Once a year a fitter with hand tools opens this end wall of a rotary vane vacuum pump to change the vanes; 3,000 are needed annually. Seen from outside, and measured from the shaft axis and the joint face, it closes a ductile-iron cylinder whose 76 mm bore is centred 3.0 mm right and 2.5 mm down, and in which a 68 mm rotor turns with 0.04 mm end clearance; the rotor's vane slots, with floors 12 to 16 mm from the axis, must be flooded with oil, and a little of it must reach the filling cell at lower right. Ballast air arrives by a G1/8 elbow with 7 mm of thread, 28.5 mm left and 15 mm down, passes a non-return disc 3 mm thick that travels 1 mm, and enters the cell beside it, while pressure inside swings from vacuum to 0.5 bar over atmosphere, and the motor's fan blows past the 80 °C pump. Four M6 screws, 42 mm to either side of the bore's centre and 28 mm above and below it, run through cover and cylinder into the motor flange; an O-ring in the cylinder's face, 80 mm inside and 2 mm thick, seals the joint.

The inner face is a seal and an oil distributor at once. A round room 44 mm wide and 3 mm deep opens over the floors of the vane slots and still leaves 12 mm of flat face out to the rotor's edge. From it a groove 2 × 0.4 mm runs just past that edge and meters oil into the filling cell.

The ballast port is 2.5 mm wide because the space between rotor and bore is about 2.3 mm there; any extra width would be covered by the rotor and the cylinder. Its threaded hole is 11 mm deep, for 7 mm of elbow, the 3 mm disc and 1 mm of travel. A pad brings its mouth to 21 mm, level with the fins, so that the elbow clears them.

Ductile iron matches the cylinder's growth, and the sand casting includes six upright fins for the fan's air. They are nowhere under 4 mm thick, so that the iron fills them. Four screws release the cover.

CAD program (CadQuery, mm):

```python
"""End cover."""

from math import cos, radians, sin, tan
import cadquery as cq

DRAFT, DIE_DRAFT = 1.2, 2
G18 = 9.728
TAP_DRILL = {4: 3.3, 5: 4.2, 6: 5, G18: 8.8}
CLEAR = {4: 4.5, 5: 5.5, 6: 6.6}
BORE = 76
ROTOR_D = 68
SEAL_GAP = 0.04
SEAL_ANGLE = 140
OFFSET = (BORE - ROTOR_D) / 2 - SEAL_GAP
BORE_X, BORE_V = -OFFSET * cos(radians(SEAL_ANGLE)), -OFFSET * sin(radians(SEAL_ANGLE))
BODY_R = 53
LUG_R = 8
LUGS = [(x, v) for x in (-42, 42) for v in (-28, 28)]
BODY_SCREWS = [(BORE_X + x, BORE_V + v) for x, v in LUGS]
HUB_ROOM, HUB_ROOM_H = 44, 3
METER_W, METER_H, METER_ANGLE = 2, 0.4, -30  # 0.3 l/min of warm oil at full vacuum
METER = HUB_ROOM / 2 - 2, ROTOR_D / 2 + 2
COVER_T, COVER_SEAT, COVER_SPOT, FIN_H, FIN_R = 15, 13.5, 11, 21, 69
FIN_T = 4.3
BALLAST_X, BALLAST_V, BALLAST_DEPTH = -28.5, -15, 11
BALLAST_PORT, BALLAST_PORT_D = (-31.2, -16), 2.5
ELBOW_THREAD = 7
RIB_PITCH = 13


def drilled(d, depth, point=0.18):
    """A hole down from z = 0, with the drill's point."""
    return (
        cq.Workplane("XZ")
        .polyline([(0, 0), (d / 2, 0), (d / 2, -depth), (0, -depth - point * d)])
        .close()
        .revolve(360, (0, 0, 0), (0, 1, 0))
    )


def between_ribs(floor, thick):
    """The room round six ribs that stand on z = floor."""
    section = (
        cq.Sketch()
        .push([(0, floor + 10)])
        .rect(200, 20)
        .reset()
        .push([((i - 2.5) * RIB_PITCH, floor + 10.5) for i in range(6)])
        .trapezoid(thick, 21, 90 - DRAFT, mode="s")
        .reset()
        .vertices("<Y")
        .fillet(2)
        .reset()
    )
    return cq.Workplane("XZ").placeSketch(section).extrude(100, both=True)


def finned_side():
    """The lugs and fin ends on one side of the bore, from y = 12 outwards."""
    outline = (
        cq.Sketch()
        .rarray(RIB_PITCH, 1, 6, 1)  # fins
        .rect(FIN_T + 1.2, 2 * FIN_R)
        .reset()
        .circle(FIN_R, mode="i")
        .circle(BODY_R)
        .push(LUGS)
        .circle(LUG_R)
        .reset()
        .clean()
        .push([(0, 60)])
        .rect(200, 100, mode="i")
        .reset()
        .vertices(cq.selectors.BoxSelector((-49, 0, -1), (49, 100, 1)))
        .fillet(1.8)
        .reset()
    )
    side = cq.Workplane("XY").placeSketch(outline).extrude(FIN_H, taper=DRAFT)
    return side.intersect(cq.Workplane("XY").box(200, 100, 100).translate((0, 62, 0)))


def cover_casting():
    # the plain middle of the body, then a finned side on each edge of it
    top_r = BODY_R - FIN_H * tan(radians(DRAFT))
    middle = cq.Workplane(obj=cq.Solid.makeCone(BODY_R, top_r, FIN_H)).intersect(
        cq.Workplane("XY").box(200, 24, 100)
    )
    side = finned_side()
    casting = (
        middle.union(side)
        .union(side.rotate((0, 0, 0), (0, 0, 1), 180))
        .cut(between_ribs(COVER_T, FIN_T))
        .translate((BORE_X, BORE_V, 0))
    )
    boss = (
        cq.Workplane("XY", origin=(BALLAST_X, BALLAST_V, COVER_T))
        .placeSketch(cq.Sketch().rect(24, 17).vertices().fillet(2).reset())
        .extrude(FIN_H - COVER_T, taper=DIE_DRAFT)
    )
    return casting.union(boss)


cover = cover_casting()

# body screws, with spot faces
cover = cover.cut(
    cq.Workplane("XY", origin=(0, 0, -1))
    .pushPoints(BODY_SCREWS)
    .circle(CLEAR[6] / 2)
    .extrude(FIN_H + 2)
).cut(
    cq.Workplane("XY", origin=(0, 0, COVER_SEAT))
    .pushPoints(BODY_SCREWS)
    .circle(COVER_SPOT / 2)
    .extrude(FIN_H)
)

# gas ballast
cover = (
    cover.cut(drilled(TAP_DRILL[G18], BALLAST_DEPTH).translate((BALLAST_X, BALLAST_V, FIN_H)))
    .cut(
        cq.Workplane("XY", origin=(BALLAST_X, BALLAST_V, FIN_H))
        .circle(G18 / 2)
        .extrude(-(ELBOW_THREAD + 1.5))
    )
    .cut(
        cq.Workplane("XY", origin=(0, 0, -1))
        .moveTo(*BALLAST_PORT)
        .circle(BALLAST_PORT_D / 2)
        .extrude(FIN_H + 2)
    )
)

# hub room and oil metering groove
cover = cover.cut(cq.Workplane("XY").circle(HUB_ROOM / 2).extrude(HUB_ROOM_H))
cover = cover.cut(
    cq.Workplane("XY")
    .center(sum(METER) / 2, 0)
    .slot2D(METER[1] - METER[0] + METER_W, METER_W)
    .extrude(METER_H)
    .rotate((0, 0, 0), (0, 0, 1), METER_ANGLE)
)

result = cover
```
